Needed: a closure for the slots of a motor's stator, to keep the coils from creeping out toward the rotor.

- Slot, by radius from the shaft's axis: mouth 2.5 mm wide out to 59.5; then widening evenly to 5.2 mm at 60.7; then to 5.46 mm at 62.2
- Insulating liner starts at radius 62.2, coil at 62.6
- Rotor surface at radius 57.5, turning at up to 2,000 rpm
- Stack 230 mm long; the part slides in from one end after winding, and is then varnished
- It lies in an alternating field, so it may not conduct or carry flux
- Winding class 155 °C
- 36 slots in each motor, 72,000 pieces a year

A strip of constant section can be bought with its bevels already cut and then sawn to 230 mm, so there is no tool for each length. I choose GPO-3 glass laminate: it is stiff, it doesn't conduct, and it is rated for the 155 °C class.

The section follows the slot with 0.1 mm of play on each side. It is 2.76 mm wide toward the rotor, 5.0 mm at radius 60.7 and 5.26 mm at the back. The sloping flanks seat under the tooth tips, and since the narrow face is still wider than the 2.5 mm mouth, the wedge can't drop through. It is 2.5 mm thick, from radius 59.7 to 62.2. That keeps it 2.2 mm from the rotor and 0.4 mm short of the coil. The play lets a long, thin strip slide the full 230 mm without jamming, and varnish takes it up afterwards.

The part in build123d (millimetres):

```python
"""Slot wedge."""

import math
from build123d import *

SHEETS = 460
SHEET_T = 0.5
STACK_L = SHEETS * SHEET_T
SLOTS, TOOTH_W, SLOT_MOUTH = 36, 5.4, 2.5
TIP_R = 59.5
NECK_R = 60.7
WEDGE_R = 62.2
WEDGE_PLAY = 0.1


def slot_half(r):
    """Half the slot's width at r: the teeth have parallel sides."""
    half_pitch = math.pi / SLOTS
    return r * math.tan(half_pitch) - TOOTH_W / 2 / math.cos(half_pitch)


def both_sides(points):
    return [(x, -y) for x, y in points] + points[::-1]


WEDGE = both_sides([(r, half - WEDGE_PLAY) for r, half in ((TIP_R + 0.2, SLOT_MOUTH / 2 + 0.23), (NECK_R, slot_half(NECK_R)), (WEDGE_R, slot_half(WEDGE_R)))])

with BuildPart() as wedge:
    with BuildSketch():
        Polygon(*WEDGE, align=None)
    extrude(amount=STACK_L)

result = wedge.part
```
